- Second pinion on a gearmotor's output shaft, in a snake robot's joint. It drives a sleeve's gear at 1.5:1.
- Mating gear: 36 teeth, module 0.5, 20°, no profile shift, 15 mm from the shaft's axis, hardened; its teeth lie at stations 60.3–64.3.
- Shaft: hexagon 5.44 mm across flats, stations 59.8–64.3. Behind it stand the shaft's own 15 teeth, which mesh with another gear.
- Phase: with a flat of the hexagon facing the mating gear, one of that gear's teeth points at the shaft.
- A fixed plate ends at 59.8.
- It goes on from the front, rear face first. The shaft then slides in from behind and brings this pinion into mesh; the gear for the shaft's own teeth follows.
- Load: 2.6 N m at stall, reversing.
- Thin grease, dry. 15 a year.

Ratio and centre distance leave one answer: 24 teeth of module 0.5, since (24 + 36) × 0.25 = 15 mm. At the 6 mm pitch radius, 2.6 N m makes 430 N on teeth only 4 mm wide, so the gear is 16MnCr5, hobbed and case-hardened, with its faces ground.

The bore is a hexagon of 5.50 mm, broached before hardening. Its 0.06 mm of play is filled with retaining compound. About 2.2 mm of metal remains between its corners and the tooth roots.

The mating tooth needs a gap opposite a flat, so the hexagon is turned by half a tooth pitch, 7.5°. Sixty degrees is exactly four teeth, so the pinion fits in any of its six positions.

It fills stations 60.3 to 64.3 and clears the plate by 0.5 mm. The tooth ends are chamfered on both faces to slide into mesh, and the hexagon has a lead-in at the rear, where it meets the shaft.

The model, in build123d:

```python
"""Twist pinion. Bonded on the motor pinion's hexagon."""

import math
from build123d import *

NOSE = 38
LIP_L = 1
BREAK = 0.3  # lead-in chamfers
BEARING_W = 5
SPACER_L = 4
FRONT_BEARING = NOSE + LIP_L
SPACER = FRONT_BEARING + BEARING_W
REAR_BEARING = SPACER + SPACER_L
NUT = REAR_BEARING + BEARING_W
NUT_L = 3
PRESSURE = 20
SPUR_M = 0.5
SPUR_BACKLASH = 0.015
SLEEVE_GEAR_W = 4
TWIST_PINION_Z = 24
OUTER_END = NUT + NUT_L
GEAR_PLATE = OUTER_END + 0.3
GEAR_PLATE_T = 3.5
PINION_HEX_FROM = GEAR_PLATE + GEAR_PLATE_T
SLEEVE_GEAR = PINION_HEX_FROM + 0.5
SLEEVE_END = SLEEVE_GEAR + SLEEVE_GEAR_W
PINION_HEX = 5.5


def polar(r, degrees):
    return r * math.cos(math.radians(degrees)), r * math.sin(math.radians(degrees))


def half_section(points):
    """A turned piece's section, from (radius, z)."""
    with BuildSketch(Plane.XZ) as section:
        Polygon(*points, align=None)
    return section.sketch


def lead_in(d, z, inward):
    """Section of the chamfer at the mouth of a hole, round or hexagonal, that runs up (1) or down (-1) from z."""
    return half_section([(0, z), (d / 2 + BREAK, z), (d / 2 - BREAK, z + inward * 2 * BREAK), (0, z + inward * 2 * BREAK)])


def half_tooth(r, m, teeth, shift, backlash):
    """Half the angle, in degrees, that an involute tooth takes at radius r."""
    pressure, pitch_r = math.radians(PRESSURE), m * teeth / 2
    there = math.acos(min(1, pitch_r * math.cos(pressure) / r))
    at_pitch = (m * (math.pi / 2 + 2 * shift * math.tan(pressure)) - backlash) / (2 * pitch_r)
    return math.degrees(at_pitch + math.tan(pressure) - pressure - math.tan(there) + there)


def spur_tip(teeth, shift=0):
    return SPUR_M * (teeth + 2 + 2 * shift)


def spur_teeth(teeth, shift, z):
    """A spur gear's outline, with a tooth on +X."""
    tip = spur_tip(teeth, shift) / 2
    root = tip - 2.25 * SPUR_M
    foot = max(root, SPUR_M * teeth / 2 * math.cos(math.radians(PRESSURE)))
    flank = [(r, half_tooth(r, SPUR_M, teeth, shift, SPUR_BACKLASH)) for r in (foot, (2 * foot + tip) / 3, tip)]
    step, base = 360 / teeth, flank[0][1]
    with BuildSketch(Plane.XY.offset(z)) as outline:
        with BuildLine():
            for middle in (k * step for k in range(teeth)):
                for side in (-1, 1):
                    ThreePointArc(*(polar(r, middle + side * half) for r, half in flank))
                    if foot > root:
                        Line(polar(root, middle + side * base), polar(foot, middle + side * base))
                ThreePointArc(*(polar(tip, middle + side * flank[2][1]) for side in (-1, 0, 1)))
                ThreePointArc(*(polar(root, middle + a) for a in (base, step / 2, step - base)))
        make_face()
    return outline.sketch


def spur(teeth, shift, start, end):
    """The ends of the teeth are chamfered, to slide into mesh."""
    r = spur_tip(teeth, shift) / 2
    with BuildPart() as gear:
        extrude(spur_teeth(teeth, shift, start), end - start)
        for z, inward in ((start, 1), (end, -1)):
            revolve(half_section([(r - BREAK, z), (r + BREAK, z), (r + BREAK, z + inward * 2 * BREAK)]), Axis.Z, mode=Mode.SUBTRACT)
    return gear.part


TWIST_PINION_TURN = 180 / TWIST_PINION_Z  # a flat of its hexagon lies under a gap, so that both pinions mesh at once

with BuildPart() as gear:
    add(spur(TWIST_PINION_Z, 0, SLEEVE_GEAR, SLEEVE_END))
    with BuildSketch(Plane.XY.offset(SLEEVE_GEAR)):
        RegularPolygon(PINION_HEX / 2, 6, major_radius=False, rotation=30 - TWIST_PINION_TURN)
    extrude(amount=SLEEVE_GEAR_W, mode=Mode.SUBTRACT)
    revolve(lead_in(PINION_HEX, SLEEVE_END, -1), Axis.Z, mode=Mode.SUBTRACT)

result = gear.part
```
